Patients fasten the wider straps of an arm brace with one hand. This buckle joins the strap to the brace, and 20 are needed a year.
- It hangs on a plastic rod of 5.6 mm diameter, free over a length of 39 mm. At both ends the rod runs into rounded rails of 3.1 mm radius.
- The webbing is 38 mm wide and 1.5 mm thick. It comes from the arm, turns back in the buckle and lies down on itself, where hook tape holds it.
- Pull: 100 N, away from the rod.
- It should come on and off the rod with 10 to 20 N, and stay on when the strap is slack.
- Sweat, wiping, daily use.

Holding and snapping are kept apart. A stiff hook takes the pull, and its mouth faces the arm, square to that pull, so 100 N cannot open it. The hook is 38 mm wide and about 3.1 mm thick at its crown: 100 N × 4.5 mm / 61 mm³ is some 7 MPa nominal, and an estimated 20 in the corners.

A separate leaf, 22 mm long and 1.6 mm thick, keeps the slack buckle on. Its barb narrows the mouth to 5.1 mm, so the rod pushes it back 0.5 mm, for about 15 N. That force acts across the mouth, and on and off takes some 13 N, within the 10 to 20 N asked: it peaks with the leaf 0.4 mm back, where the rod meets barb and lip at about 11°, and with a friction of 0.3 (17°) 2 × 12.3 N × tan 28° is some 13 N. The force grows with the cube of the thickness, so a leaf of 1.2 mm would give only some 5.5 N. At 1.6 mm the strain is 2 to 3%, which PA12 bears.

The strap turns round a flattened rung, 7.5 x 4 mm, in a window 39 mm wide. The frame is 46 mm wide and starts 3.7 mm from the rod's centre, clear of the rails. A ribbed tab and a lip give fingers a hold. It is printed in PA12 lying flat, so that rung and leaf run along the layers.

The part in CadQuery (millimetres):

```python
"""Wide buckle."""

import cadquery as cq

ROD_D = 5.6
RAIL_R = 3.1
WIDE_STRAP = 38
STRAP_T = 1.5
WIDE_BUCKLE_L = 31
BUCKLE_RAIL = 3.5
BUCKLE_WINDOW = 8.3
TAB_L = 6.8
TAB_SLOPE = 0.45
RUNG_AT, RUNG_D, RUNG_FLAT = 12.5, 4, 3.5
HOOK_BORE, HOOK_D, HOOK_SHIFT, HOOK_LIP = 6, 10.8, (0.2, 0.7), 2.75  # the stiff hook carries the strap's pull, at 19 MPa for 100 N, and needn't spread
LEAF_L, LEAF_T, LEAF_H, LEAF_GAP, BARB_L, BARB = 22, 1.6, 2.6, 0.7, 6, 0.5  # a leaf behind the rod, which carries no pull, gives way at 15 N across the mouth: on and off takes some 13 N
strap = WIDE_STRAP
length = WIDE_BUCKLE_L

width, window = strap + 1 + 2 * BUCKLE_RAIL, strap + 1
start, tab, crest = RAIL_R + 0.6, length - TAB_L, RUNG_AT + RUNG_FLAT
bore, leaf_top = HOOK_BORE / 2, -0.4
under_tab = [(x, RUNG_D / 2 + STRAP_T - TAB_SLOPE * (x - crest - 1)) for x in (length + 2, tab)]

frame = (
    cq.Workplane("XZ")
    .moveTo(start, 4.4)
    .threePointArc((crest, 4.2), (length + 1, 0.4))
    .lineTo(length + 1, -2.2)
    .lineTo(crest, -RUNG_D / 2)
    .lineTo(start, -RUNG_D / 2)
    .close()
    .extrude(width / 2, both=True)
)
plan = (
    cq.Workplane("XY")
    .moveTo(length - 6, -width / 2)
    .threePointArc((length, 0), (length - 6, width / 2))
    .lineTo(start, width / 2)
    .lineTo(start, -width / 2)
    .close()
    .extrude(HOOK_D, both=True)
    .edges("|Z").edges(">X").fillet(5)
    .edges("|Z").edges("<X").fillet(1.5)
)
frame = frame.intersect(plan)

# the window, and the strap's way out under the tab
opening = (
    cq.Workplane("XZ")
    .polyline([(BUCKLE_WINDOW, 6), (BUCKLE_WINDOW, -5), (length + 2, -5), *under_tab, (tab, 6)])
    .close()
    .extrude(window / 2, both=True)
)
rung = (
    cq.Workplane("XZ")
    .center(RUNG_AT + RUNG_FLAT / 2, 0)
    .slot2D(RUNG_FLAT + RUNG_D, RUNG_D)
    .extrude(window / 2, both=True)
)
frame = frame.cut(opening).union(rung)

mouth = (
    cq.Workplane("XZ")
    .polyline([
        (bore, 0), (-HOOK_LIP, 0), (-HOOK_LIP, -1.8), (-HOOK_D / 2, -3.6),
        (-HOOK_D / 2, -6), (HOOK_D, -6), (HOOK_D, -RUNG_D / 2), (bore, -RUNG_D / 2),
    ])
    .close()
    .extrude(strap / 2, both=True)
)
lip = (  # a lip to lift it by
    cq.Workplane("XZ")
    .center(-HOOK_D / 2 + 0.8, 3)
    .slot2D(2 + 1.6, 1.6)
    .extrude(strap / 2, both=True)
)
hook = (
    cq.Workplane("XZ")
    .moveTo(*HOOK_SHIFT)
    .circle(HOOK_D / 2)
    .moveTo(0, 0)
    .circle(bore)
    .extrude(strap / 2, both=True)
    .cut(mouth)
    .union(lip)
)
frame = frame.union(hook)

leaf_room = cq.Workplane("XY", origin=(bore - 1, 0, leaf_top + LEAF_GAP - HOOK_D)).box(
    1 + LEAF_T + LEAF_GAP + BARB, LEAF_L, HOOK_D, centered=(False, True, False)
)
leaf = cq.Workplane("XY", origin=(bore, 0, leaf_top - LEAF_H)).box(
    LEAF_T, LEAF_L + 2, LEAF_H, centered=(False, True, False)
)
# the barb, with a ramp on both sides
crown = ROD_D - HOOK_LIP - BARB
barb = (
    cq.Workplane("XZ")
    .polyline([(bore, leaf_top), (crown, -1.7), (crown, -2), (bore, leaf_top - LEAF_H)])
    .close()
    .extrude(BARB_L / 2, both=True)
)
frame = frame.cut(leaf_room).union(leaf).union(barb)

# ribs for the thumb, behind the hook and on the tab
ribs = (
    cq.Workplane("XZ")
    .pushPoints([(5.2, 4.5), (7.2, 4.6), (tab + 1.6, 2.5), (tab + 3.8, 1.8)])
    .circle(0.6)
    .extrude(strap / 3, both=True)
)

result = frame.union(ribs)
```
